The fixed base of a robot arm for 210 kg payload holds its slewing reducer to a pedestal, with a cable loop inside. Datum: slewing axis, pedestal top z = 0, x forward; mm.

- Pedestal: eight M24 on 924, 7° either side of each diagonal; 20 mm pins at 0° and 90°.
- Reducer: 290 pilot, face z 261; twelve M16 on 232, ±7° and ±21° about 60°, 180°, 300°; oil outlet at radius 116, 0°.
- Loose stop ring: bore 309, z 239 to 264.
- Two M12 buffers, 80 kN: radius 266, z 251.5; at 165° facing 271°, at 270° facing 164°.
- Guard: 862 inside at z 100, leaning in 8.3°; six M6, z 112, from 30°.
- Connector box: x −490; M8 at y ±75, z 34 and 82; port 90 x 60; M6 earth screw at y −75, z 58.
- Clip for the cable loop's hose: M8 at radius 270, 232°, z 33; hose centre 48 further out.
- Gauge notch: x 387, z 272.
- Overturning: 49 kN m. Oil mist.
- Mills cannot reach the bolt seats from above.
- 1000 yearly.

A narrow reducer has to pass 49 kN m to a wide bolt circle, and the space between must hold cables. I make one hollow casting in ductile iron: a neck that flares into a 22 mm floor, and an outer rim with the flange. The open trough between neck and rim takes the cable loop, and eight 9 mm holes drain it.

Eight bolts at 462 mm radius see at most 49 × 0.462 / 0.854 = 27 kN each. Their seats stay as cast, 36 mm up, with 58 mm of room for the socket, since no mill gets there. Pockets from below thin the flange between the bolts.

The neck's top is 39 mm thick, so the M16 holes end inside it and no oil leaks through. A separate way leads the oil down to an M12 plug. The stop ring turns on a 308 mm spigot. Each buffer bears on a post with a buttress against the neck, because 80 kN acts high above the floor.

The part in FreeCAD (millimetres):

```python
"""Base."""

import math
import FreeCAD as App
import Part
from FreeCAD import Vector

X, Y, Z = Vector(1, 0, 0), Vector(0, 1, 0), Vector(0, 0, 1)
CENTRE = [(0, 0)]
PITCH = {6: 1, 8: 1.25, 12: 1.75, 16: 2}
STOCK = 3  # machining stock on castings
LEAD = 0.5  # lead-in chamfer


def on(origin, normal, across=X):
    """The placement at origin that looks along normal, with its x along across."""
    return App.Placement(origin, App.Rotation(across, normal.cross(across), normal, "ZXY"))


def polar(r, angle):
    return r * math.cos(math.radians(angle)), r * math.sin(math.radians(angle))


def ring(r, count, first=0):
    return [polar(r, first + 360 * k / count) for k in range(count)]


def grid(x, y):
    return [(x, y), (-x, y), (-x, -y), (x, -y)]


def oblong(x0, x1, y0, y1, r):
    """The corner circles (x, y, radius) of a rounded rectangle."""
    return [(x1 - r, y1 - r, r), (x0 + r, y1 - r, r), (x0 + r, y0 + r, r), (x1 - r, y0 + r, r)]


def grown(circles, by):
    return [(x, y, r + by) for x, y, r in circles]


def radial(r, angle, z, lean=0):
    """The placement that looks outward from the z axis, tipped up by lean."""
    out, up = polar(1, lean)
    return on(Vector(*polar(r, angle), z), Vector(*polar(out, angle), up), Vector(*polar(1, angle + 90), 0))


A1_RANGE = 185  # from link upright, forearm level
OVERRUN = 2  # degrees past each end of its range at which axis 1, 2, 3 or 5 meets its buffer
BUFFER_D, BUFFER_HIGH, BUFFER_STUD = 50, 115, 12
BUFFER_CROWN = 60
GAUGE_REACH = 45
NOTCH_D = 6
NOTCH_DRILL = 1.5
CARRIER_R = 145
CARRIER_SCREWS = [polar(116, 60 + 120 * k + a) for k in range(3) for a in (-21, -7, 7, 21)]
OIL_DRAIN = (116, 0)
OUTPUT_Z = 92
STOP_PIN_R = 208
STOP_PIN_ANGLE = 37.5
STOP_PIN_D = 30
BASE_R, BASE_FLAT, BOLT_R, BOLT_SEAT = 487, 458, 462, 36
A1_ZERO = 353  # height of the axis 1 reducer's mounting face
NECK_TOP, NECK_UNDER = A1_ZERO - OUTPUT_Z, 222
FLOOR_UNDER, TROUGH_FLOOR = 5, 27  # floor and flared neck bear the 49 kN m of an emergency stop at under 180 MPa
RING_BORE = 309
RING_THICK = 25
RING_PLAY = 1
TOOTH_HALF, BUFFER_LEAN, A1_STOP_R = 8, 9, 255  # degrees: the tooth's flanks are radial, and square to a buffer at half its stroke
RING_SEAT, TOOTH_ANGLE = NECK_TOP + STOCK - RING_THICK, STOP_PIN_ANGLE + 180
RING_TRAVEL = A1_RANGE + OVERRUN - 180 + TOOTH_HALF + math.degrees(math.asin(STOP_PIN_D / 2 / STOP_PIN_R))
BUFFER_BACK = (BUFFER_CROWN - polar(A1_STOP_R, BUFFER_LEAN)[1]) / polar(1, BUFFER_LEAN)[0] - BUFFER_CROWN + BUFFER_HIGH
A1_STOPS = [(on(Vector(0, 0, 0), Z, Vector(*polar(1, TOOTH_ANGLE + side * (RING_TRAVEL + TOOTH_HALF + BUFFER_LEAN)), 0)), side) for side in (1, -1)]
A1_BUFFERS = [on(floor.multVec(Vector(A1_STOP_R, side * BUFFER_BACK, RING_SEAT + RING_THICK / 2)), floor.Rotation.multVec(Vector(0, -side, 0)), Z)
              for floor, side in A1_STOPS]
BUTTRESS = [(TROUGH_FLOOR - 5, [(285, -2, 10), (262, 47, 10), (214, 47, 10), (236, -18, 10)]), (RING_SEAT - 14, [(278, 2, 5), (260, 45, 5), (126, -2, 5), (142, -42, 5)])]
BUFFER_POST = [(RING_SEAT - 20, [(277, 2.5, 5), (259, 44, 5), (224, 31, 5), (233, 2.5, 5)]), (RING_SEAT + 39, [(277, 2.5, 3), (259, 44, 3), (224, 31, 3), (233, 2.5, 3)])]
A1_GAUGE = Vector(387, 0, 317)  # its nose runs inside the guard's lip
GAUGE_POST = [(TROUGH_FLOOR - 5, oblong(374, 431, -22, 22, 8)), (A1_GAUGE.z - GAUGE_REACH, oblong(381, 402, -14, 14, 4))]
GUARD_FOOT = (433, 100)
GUARD_TOP = (404, 298)
GUARD_THICK = 2
GUARD_LEAN = math.degrees(math.atan2(GUARD_FOOT[0] - GUARD_TOP[0], GUARD_TOP[1] - GUARD_FOOT[1]))


def guard_r(z, under=0):
    return GUARD_FOOT[0] - (z - GUARD_FOOT[1]) * math.tan(math.radians(GUARD_LEAN)) - under / math.cos(math.radians(GUARD_LEAN))


BASE_PROFILE = [(0, 246), (92, 246, 6), (96, NECK_UNDER, 6), (136, NECK_UNDER, 10), (228, FLOOR_UNDER, 20), (424, FLOOR_UNDER), (427, -STOCK), (BASE_R, -STOCK),
                (BASE_R - 3, 44, 6), (441, 62, 8), (437, 99), (guard_r(99, GUARD_THICK), 99),
                (guard_r(124, GUARD_THICK), 124), (418, 124, 3), (414, TROUGH_FLOOR, 12), (241, TROUGH_FLOOR, 50), (168, 192, 40), (166, RING_SEAT + STOCK),
                (158, RING_SEAT + STOCK), (157, NECK_TOP + 2 * STOCK), (92, NECK_TOP + 2 * STOCK), (88, NECK_TOP - 2, 3), (0, NECK_TOP - 2)]
BOLT_GROUPS, PIN_ANGLES = (45, 135, 225, 315), (0, 90)
BASE_BOLTS = [polar(BOLT_R, g + a) for g in BOLT_GROUPS for a in (-7, 7)]
SOCKET_ROOM = 58  # for a 36 mm impact socket
BASE_JACKS = [polar(BOLT_R, g) for g in BOLT_GROUPS]
BASE_PINS = [polar(BOLT_R, a) for a in PIN_ANGLES]
DRAINS = ring(385, 8, 22.5)
BOX_FACE = on(Vector(-490, 0, 58), -X, -Y)
BOX_PAD_TOP, BOX_PAD_HALF = 110, 99
CABLE_PORT = oblong(-45, 45, -30, 30, 20)
GUARD_SCREWS = [radial(guard_r(112), a, 112, GUARD_LEAN) for a in (30, 90, 150, 210, 270, 330)]
CLIP_EAR = 48
BASE_CLIP = on(Vector(*polar(270, 232), TROUGH_FLOOR + 6), Z, Vector(*polar(1, 232), 0))  # at a clip's screw, x toward the hose
BASE_PLUG = on(Vector(*OIL_DRAIN, NECK_UNDER), -Z)  # drains axis 1, reached through the pedestal
BASE_PADS = [[(*polar(r, group + a), 23.5) for r, a in ((BOLT_R + 1, half), (BOLT_R + 1, -half), (BASE_R, -half), (BASE_R, half))]
             for group, half in [(g, 8) for g in BOLT_GROUPS] + [(g, 1.5) for g in PIN_ANGLES]]
BASE_POCKETS = [[(*polar(452, a), 15) for a in (start, (start + end) / 2, end)]
                for start, end in ((9, 29), (61, 81), (99, 119), (242, 252), (288, 298), (331, 351))]


def outline(circles, z=0):
    """The wire of a band laid anticlockwise round circles (x, y, r) at height z. An r of 0 is a corner."""
    after = circles[1:] + circles[:1]
    ways = [math.atan2(b[1] - a[1], b[0] - a[0]) - math.acos((a[2] - b[2]) / math.dist(a[:2], b[:2])) for a, b in zip(circles, after)]

    def touch(c, way):
        return Vector(c[0] + c[2] * math.cos(way), c[1] + c[2] * math.sin(way), z)

    edges = []
    for k, (circle, following) in enumerate(zip(circles, after)):
        if circle[2]:
            sweep = (ways[k] - ways[k - 1]) % math.tau
            edges.append(Part.Arc(*(touch(circle, ways[k - 1] + sweep * t) for t in (0, 0.5, 1))).toShape())
        edges.append(Part.LineSegment(touch(circle, ways[k]), touch(following, ways[k])).toShape())
    return Part.Wire(edges)


def eased(profile):
    """Each corner (r, z, size) as its points: one if sharp, three for a fillet."""
    corners = []
    for before, (r, z, *size), after in zip(profile[-1:] + profile, profile, profile[1:] + profile[:1]):
        at = Vector(r, 0, z)
        if not size:
            corners.append([at])
            continue
        a, b = ((Vector(p[0], 0, p[1]) - at).normalize() for p in (before, after))
        half = a.getAngle(b) / 2
        corners.append([at + a * (size[0] / math.tan(half)), at + (a + b).normalize() * (size[0] * (1 / math.sin(half) - 1)),
                        at + b * (size[0] / math.tan(half))])
    return corners


def turned(profile):
    """Revolves a profile of (radius, height) about the z axis."""
    corners, edges = eased(profile), []
    for points, following in zip(corners, corners[1:] + corners[:1]):
        if len(points) > 1:
            edges.append(Part.Arc(*points).toShape())
        edges.append(Part.LineSegment(points[-1], following[0]).toShape())
    return Part.Face(Part.Wire(edges)).revolve(Vector(0, 0, 0), Z, 360)


def tube(inner, outer, z0, z1):
    return turned([(inner, z0), (outer, z0), (outer, z1), (inner, z1)])


def stacked(sections, plane=App.Placement()):
    """Lofts outlines (height, circles), straight between them."""
    return Part.makeLoft([outline(circles, z) for z, circles in sections], True, True).transformed(plane.toMatrix())


def boss(circles, depth, plane):
    """A drafted pad whose top lies in the plane."""
    return stacked([(-depth, grown(circles, depth * 0.06)), (0, circles)], plane)


def tap_drill(d):
    return {8: 6.8, 12: 10.2}.get(d, d - PITCH[d])


def drilled(plane, spots, d, depth, top=0):
    return [Part.makeCylinder(d / 2, depth + top, Vector(x, y, -depth)).transformed(plane.toMatrix()) for x, y in spots]


def tapped(plane, spots, d, depth, top=0):
    """Threaded holes, with the tap drill running two pitches deeper."""
    tools = []
    for x, y in spots:
        hole = Part.makeCylinder(d / 2, depth + top, Vector(x, y, -depth))
        core = Part.makeCylinder(tap_drill(d) / 2, 2 * PITCH[d], Vector(x, y, -depth - 2 * PITCH[d]))
        tools.append(hole.fuse(core).transformed(plane.toMatrix()))
    return tools


CLIP_PAD = [(0, 0, 16), (CLIP_EAR, 0, 16)]


def base_casting():
    base = turned(BASE_PROFILE)
    flat = [(-BASE_FLAT - 0.5, -10), (-BASE_FLAT + 4, 80), (-520, 80), (-520, -10), (-BASE_FLAT - 0.5, -10)]
    base = base.cut(Part.Face(Part.makePolygon([Vector(-300, y, z) for y, z in flat])).extrude(Vector(600, 0, 0)))
    base = base.fuse(stacked([(-STOCK, oblong(-470, -430, -100, 100, 6)), (97, oblong(-470, -418, -96, 96, 6))])).removeSplitter()
    base = base.fuse(stacked([(z, oblong(-490 - STOCK, -445 + draft, -BOX_PAD_HALF - draft, BOX_PAD_HALF + draft, 6))
                              for z, draft in ((-STOCK, 4), (BOX_PAD_TOP, 0))])).removeSplitter()
    port = Part.Face(outline(CABLE_PORT, -95)).extrude(Vector(0, 0, 95 + STOCK + 1))
    base = base.cut(port.transformed(BOX_FACE.toMatrix()))
    base = base.fuse(boss(CLIP_PAD, 10, BASE_CLIP)).removeSplitter()
    for circles in BASE_PADS:  # the shop's spindle does not reach down past the neck, so hardened washers lie on cast seats
        base = base.cut(stacked([(BOLT_SEAT, circles), (GUARD_FOOT[1], grown(circles, 1.5))]))
    for x, y in BASE_BOLTS:
        room = Part.makeCone(SOCKET_ROOM / 2, SOCKET_ROOM / 2 + 1.3, 64)
        base = base.cut(room.transformed(on(Vector(x, y, BOLT_SEAT), Z, Vector(x, y, 0).normalize()).toMatrix()))
    base = base.removeSplitter()
    base = base.fuse(stacked(GAUGE_POST)).removeSplitter()
    for (floor, side), seat in zip(A1_STOPS, A1_BUFFERS):
        for sections in (BUTTRESS, BUFFER_POST):
            base = base.fuse(stacked([(z, [(out, side * (BUFFER_BACK + back), r) for out, back, r in circles][::side])
                                      for z, circles in sections], floor)).removeSplitter()
        room = Part.makeBox(BUFFER_D / 2 + 8 + 40, 72, 40, Vector(-BUFFER_D / 2 - 8, -36, 0))
        base = base.cut(room.transformed(seat.toMatrix()))
    for circles in BASE_POCKETS:
        base = base.cut(stacked([(-STOCK, grown(circles, 1.5)), (34, circles)]))
    return base.removeSplitter()


piece = base_casting()

bolt_seat = on(Vector(0, 0, BOLT_SEAT), Z)
holes = [
    # bolt holes
    *drilled(bolt_seat, BASE_BOLTS + BASE_JACKS, 25, BOLT_SEAT + STOCK),
    # locating holes
    *drilled(bolt_seat, BASE_PINS, 20.25, BOLT_SEAT + STOCK),
    # drains
    *drilled(on(Vector(0, 0, TROUGH_FLOOR), Z), DRAINS, 9, TROUGH_FLOOR - FLOOR_UNDER),
    # clip screw
    *tapped(BASE_CLIP, CENTRE, 8, 14),
    # carrier screws
    *tapped(on(Vector(0, 0, NECK_TOP), Z), CARRIER_SCREWS, 16, 27),
    # oil way and oil plug
    *drilled(BASE_PLUG, CENTRE, 9, NECK_TOP - NECK_UNDER),
    *tapped(BASE_PLUG, CENTRE, 12, 15),
    # box screws and earth screw
    *tapped(BOX_FACE, grid(75, 24), 8, 16, 1),
    *tapped(BOX_FACE, [(75, 0)], 6, 14, 1),
]
for p in GUARD_SCREWS:
    holes += drilled(p, CENTRE, 6, 18 + GUARD_THICK, 1 - GUARD_THICK)
for p in A1_BUFFERS:
    holes += tapped(p, CENTRE, BUFFER_STUD, 17)

# the vee in the base, which lies under the gauge's pin when the axis stands at zero
notch = turned([(0, 0.1), (NOTCH_D / 2 + 0.1, 0.1), (NOTCH_DRILL / 2, NOTCH_DRILL / 2 - NOTCH_D / 2), (NOTCH_DRILL / 2, -NOTCH_D / 2), (0, -NOTCH_D / 2)])
holes.append(notch.translated(A1_GAUGE - Vector(0, 0, GAUGE_REACH)))

carrier_seat = turned([(86, STOCK + 0.1), (CARRIER_R + LEAD, STOCK + 0.1), (CARRIER_R + LEAD, STOCK), (CARRIER_R, STOCK - LEAD), (CARRIER_R, 0), (86, 0)])
faces = [
    # standing face
    tube(420, BASE_R + 16, -STOCK - 0.1, 0),
    # neck top
    tube(86, 161, NECK_TOP + STOCK, NECK_TOP + 2 * STOCK + 0.1),
    carrier_seat.translated(Vector(0, 0, NECK_TOP)),
    # ring seat
    tube((RING_BORE - RING_PLAY) / 2, 174, RING_SEAT, RING_SEAT + RING_THICK + STOCK + 0.1),
    # box face
    Part.makeBox(100, 300, BOX_PAD_TOP + 4 + STOCK, Vector(-590, -150, -STOCK)),
]

for tool in faces + holes:
    piece = piece.cut(tool)

result = piece.removeSplitter()
Part.show(result)
```
